The body is the fixed beam, 1,048 mm long, of a belt-driven linear axis; heights here are from the base under it, widths from its centre plane. It carries a guide rail 15 mm wide at height 27, set against one side and held by M4 screws every 60 mm in flat nuts 10 wide and 4 thick; a carriage 51.4 wide runs above height 40, a 45 mm belt returns inside between 12 and 16.5, and clamps hook over a ledge at 14, reaching in to ±30. Each end takes a tongue 51.97 wide (heights 30 to 55) and M6 screws at ±32.5, heights 31 and 49, 12 mm deep; along the top, at ±32.8, lie snap-in strips and, on one side, switch holders 41 long and 10.6 wide that must lift out near the ends; loads are 1,500 N down and 450 N sideways at height 85, indoors, for 400 a year in varying lengths.

Varying lengths call for an extrusion, so the body is 6063-T6, sawn and anodised. Most features run its full length: a foot 66 wide and 14 high for the clamps, the belt passage, a nut slot 10.5 wide and two ribbed top channels.

An extruded face is not true enough for a rail. The 52 mm slot, the rail seat and its 2 mm high shoulder are therefore milled together, from 0.5 mm of extra metal. The slot clears the carriage by 0.3 mm a side and also centres the end tongues.

The screw ports are extruded at their core size and open into a void, so they only need tapping, 15 mm deep. On the switch side the ribs are cut away over 50 mm near each end, and a 41 mm holder lifts out there. The floor is thinnest under the nut slot, at 2 mm; the belt's teeth pass 1.5 mm below it.

The model, in CadQuery:

```python
"""Body."""

import cadquery as cq

PITCH = {3: 0.5, 4: 0.7, 5: 0.8, 6: 1, 8: 1.25, 10: 1.5, 12: 1}
TOOTH_PITCH, TEETH, BELT_TEETH = 10, 16, 244
FEED = TEETH * TOOTH_PITCH
CENTRES = (BELT_TEETH * TOOTH_PITCH - FEED) / 2
WIDTH = 80
AXIS_X = 46
BODY_L, BODY_H, SLOT_W = CENTRES - 2 * AXIS_X, 65, 52
FOOT_W, FOOT_H, WAIST_W, WAIST_TOP = 66, 14, 59, 25
WALL, WEB, CORNER_R = 5, 3, 0.4
SKIM, SKIM_Z, RAIL_SEAT_W = 0.5, 29.5, 16  # Slot, rail seat and shoulder are milled together
NOTCH, SIGHT_LINE_Z, DATUM_NOTCH_Z = 0.8, 56, 33.5
CHANNEL_Y, CHANNEL_W, CHANNEL_Z = 32.8, 11, 57.5
RIB_GAP, RIB_Z, RIB_TOP = 9.2, 61.5, 63.8
PORT_Y, PORT_Z, PORT_THREAD, PORT_SLIT, VOID_W = 32.5, (31, 49), 15, 2.5, 5
PORTS = [(y, z) for y in (-PORT_Y, PORT_Y) for z in PORT_Z]
NUT_SLOT_W, NUT_SLOT_H, NUT_LIP, NUT_MOUTH = 10.5, 5, 2, 5
RAIL_Z = 27
RAIL_W = 15
DATUM_H = 2
HOLDER_L = 41
HOLDER_END = 1 + HOLDER_L
HATCH_L, HATCH_R, HATCH_Z = 50, 4.2, RIB_Z - 0.5  # Under the strip the ribs are cut away, so that a holder lifts out
HATCHES = [(x, CHANNEL_Y) for x in (HOLDER_END + HATCH_L / 2, BODY_L - HOLDER_END - HATCH_L / 2)]


def band(sketch, width, low, high, at=0, mode="a"):
    """A rectangle in the sketch, given by its two heights."""
    sketch.push([(at, (low + high) / 2)]).rect(width, high - low, mode=mode).reset()


def body_section():
    section = cq.Sketch()
    band(section, FOOT_W, 0, FOOT_H)
    band(section, WAIST_W, FOOT_H, WAIST_TOP)
    band(section, WIDTH, WAIST_TOP, BODY_H)
    band(section, SLOT_W - 2 * SKIM, RAIL_Z, BODY_H, mode="s")
    # Passage for the returning belt, slot for the rail's nuts and datum shoulder
    band(section, FOOT_W - 2 * WALL, WALL, FOOT_H - WEB, mode="s")
    band(section, WAIST_W - 2 * WALL, WALL, RAIL_Z - WEB, mode="s")
    band(section, NUT_SLOT_W + 2 * WEB, RAIL_Z - NUT_SLOT_H - 2 * NUT_LIP, RAIL_Z)
    band(section, NUT_SLOT_W, RAIL_Z - NUT_SLOT_H - NUT_LIP, RAIL_Z - NUT_LIP, mode="s")
    band(section, NUT_MOUTH, RAIL_Z - NUT_LIP, RAIL_Z, mode="s")
    band(section, WEB - SKIM, RAIL_Z, RAIL_Z + DATUM_H, -(RAIL_W + WEB - SKIM) / 2)
    for side in (-1, 1):
        band(section, CHANNEL_W, RIB_TOP, BODY_H, side * CHANNEL_Y, "s")
        band(section, RIB_GAP, RIB_Z, RIB_TOP, side * CHANNEL_Y, "s")
        band(section, CHANNEL_W, CHANNEL_Z, RIB_Z, side * CHANNEL_Y, "s")
        # A void between the two screw ports, which open into it
        band(section, VOID_W, PORT_Z[0] + WALL, PORT_Z[1] - WALL, side * PORT_Y, "s")
        band(section, PORT_SLIT, *PORT_Z, side * PORT_Y, "s")
    section.push(PORTS).circle((6 - PITCH[6]) / 2, mode="s").reset()
    section.push(
        [(-WIDTH / 2, SIGHT_LINE_Z), (WIDTH / 2, SIGHT_LINE_Z), (-WIDTH / 2, DATUM_NOTCH_Z)]
    ).regularPolygon(NOTCH, 4, mode="s").reset()
    # The edges of the rail seat and the top of the shoulder's inner side stay sharp
    return (
        section.clean()
        .vertices()
        .filter(lambda v: abs(v.X) > RAIL_SEAT_W / 2 or v.Y < RAIL_Z - SKIM)
        .fillet(CORNER_R)
        .reset()
    )


body = cq.Workplane("YZ").placeSketch(body_section()).extrude(BODY_L)

slot = cq.Workplane("XY", origin=(0, 0, SKIM_Z)).box(
    BODY_L, SLOT_W, BODY_H - SKIM_Z, centered=(False, True, False)
)
body = body.cut(slot)

hatches = (
    cq.Workplane("XY", origin=(0, 0, HATCH_Z))
    .pushPoints(HATCHES)
    .rect(HATCH_L, CHANNEL_W)
    .extrude(BODY_H - HATCH_Z)
    .edges("|Z")
    .fillet(HATCH_R)
)
body = body.cut(hatches)

# Flat-bottomed holes for the screws in both ends
for x in (0, BODY_L - PORT_THREAD):
    ports = cq.Workplane("YZ", origin=(x, 0, 0)).pushPoints(PORTS).circle(6 / 2).extrude(PORT_THREAD)
    body = body.cut(ports)

result = body
```
